A satellite's reaction wheel spins at 5,000 rpm on two ball bearings. The lower one is fixed. This part holds the upper one on top of the aluminium motor tower and lets it slide lengthwise as the shaft warms up.

Heights are from the tower's top face, in mm.
- Tower: bore 40.05, outside 54, three M3 threads on a 47 circle.
- Bearing 608, 22 x 8 x 7, from -2 to +5.
- Above it sit a wave washer, 1.2 high when loaded with 30 N, and a 22 x 1 bore circlip.
- Motor sensors reach up to -7 inside the tower.
- The flywheel turns overhead. Its underside is at +11 out to radius 15, and falls to +7.4 at radius 27.
- At launch the bearing takes up to 50 N sideways.
- Four wheels a satellite, one satellite a year: four.

Two diameters matter here, and they must run true to each other: the one that centres in the tower and the one that holds the bearing. So it is a turned part in 6061-T6. The spigot is turned first, then gripped in soft jaws while the bore is cut.

The spigot is 40.02, with 0.03 play in the tower, and 3.5 long, which stays clear of the sensors. The bore is 22.02, so the bearing's outer ring can slide. A lip below, 18 inside, leaves it 0.2 to move before it touches.

The circlip groove, 23 across and 1.1 wide, sits where the washer is squeezed to 1.2.

The flywheel limits the outside. The flange is only 3 thick, so the M3 heads on it end at +6. The neck round the bearing is 28 across and stops at +9, 2 mm under the hub.

The model, in CadQuery:

```python
"""Bearing carrier. Centres in the stator's seat in the tower; the upper bearing floats in it under the wave washer and a circlip.
The tower's top face is at z = 38 here, not 0."""

import cadquery as cq

CLEAR = {3: 3.4, 4: 4.5, 5: 5.5, 6: 6.6, 8: 9, 12: 13.5, 16: 17.5}  # ISO 273 medium
TOWER_D = 54
TOWER_H = 38
TOWER_CIRCLE = 47
BEARING_D = 22
BEARING_W = 7
STATOR_D = 40
TOP_BEARING_Z, WAVE_H, CARRIER_H = 36, 1.2, 47
CIRCLIP_GROOVE, CIRCLIP_SLOT = 23, 1.1  # DIN 472
SLIDE = 0.02


def half_section(*points):
    """Radius and height of a round piece, to be revolved about z."""
    return cq.Workplane("XZ").polyline(points).close()


CIRCLIP_Z = TOP_BEARING_Z + BEARING_W + WAVE_H

low, lip, spigot, r = TOP_BEARING_Z - 1.5, TOP_BEARING_Z - 0.2, STATOR_D / 2 + 0.01, (BEARING_D + SLIDE) / 2
carrier = half_section(
    (r - 2, low), (spigot - 0.5, low), (spigot, low + 0.5), (spigot, TOWER_H), (TOWER_D / 2, TOWER_H),
    (TOWER_D / 2, TOWER_H + 3), (14, TOWER_H + 3), (14, CARRIER_H), (r + 0.3, CARRIER_H), (r, CARRIER_H - 0.3),
    (r, lip), (r - 2, lip),
).revolve(360, (0, 0, 0), (0, 1, 0))

circlip_groove = (
    cq.Workplane("XY")
    .workplane(offset=CIRCLIP_Z + 1 - CIRCLIP_SLOT)
    .circle(CIRCLIP_GROOVE / 2)
    .extrude(CIRCLIP_SLOT)
)
cap_holes = (
    cq.Workplane("XY")
    .workplane(offset=TOWER_H)
    .polarArray(TOWER_CIRCLE / 2, 90, 360, 3)
    .circle(CLEAR[3] / 2)
    .extrude(3)
)

result = carrier.cut(circlip_groove).cut(cap_holes)
```
